When a flask boils over, liquid runs down the outside of its heated cup, and this part must lead it past the live heater terminals underneath. The cup is stainless steel, 118 mm across outside, with a bottom corner rounded 6 mm outside; measured down from the cup's underside, the lowest terminal ends at 36 mm and a clip with the outgoing leads begins at 42 mm. The part is weighed together with the cup, gets hot beside a heater set to 350 °C, and has neighbours at 136 mm pitch; eight go into each instrument, 800 a year.

A plain ring round the cup makes the liquid drip from an edge that lies below and outside every terminal. I cut a strip of stainless steel 304, roll it to a bore of 118 mm and weld its seam, for which the ends stand 0.3 mm apart. Stainless steel withstands the heat and can be welded tight to the cup, so nothing creeps in behind it.

The ring is 50 mm high. It reaches 40 mm below the cup's underside, 4 mm past the lowest terminal and 2 mm short of the lead clip. The other 10 mm goes up the cup: the rounded corner takes 6 mm, and 4 mm of straight wall remains for the weld.

A thickness of 0.5 mm is enough for a part without load. It weighs about 74 g, little for the scale to carry, and conducts little heat downward.

The part in OpenSCAD (millimetres):

```openscad
// Cup skirt. Welded tight round the cup: what runs over drips off its edge, below and outside of every terminal.
// That edge is z = 0, and z points up: the cup's underside lies at z = 40

$fn = 360;

RIM_GAP = 0.3;
CUP_D = 118;
SKIRT_H = 50;
SKIRT_T = 0.5;
eps = 0.01;

module ring(bore, t, height) {
    difference() {
        cylinder(r = bore / 2 + t, h = height);
        translate([0, 0, -eps])
            cylinder(r = bore / 2, h = height + 2 * eps);
        translate([0, -RIM_GAP / 2, -eps])
            cube([bore, RIM_GAP, height + 2 * eps]);  // the welded seam
    }
}

ring(CUP_D, SKIRT_T, SKIRT_H);
```
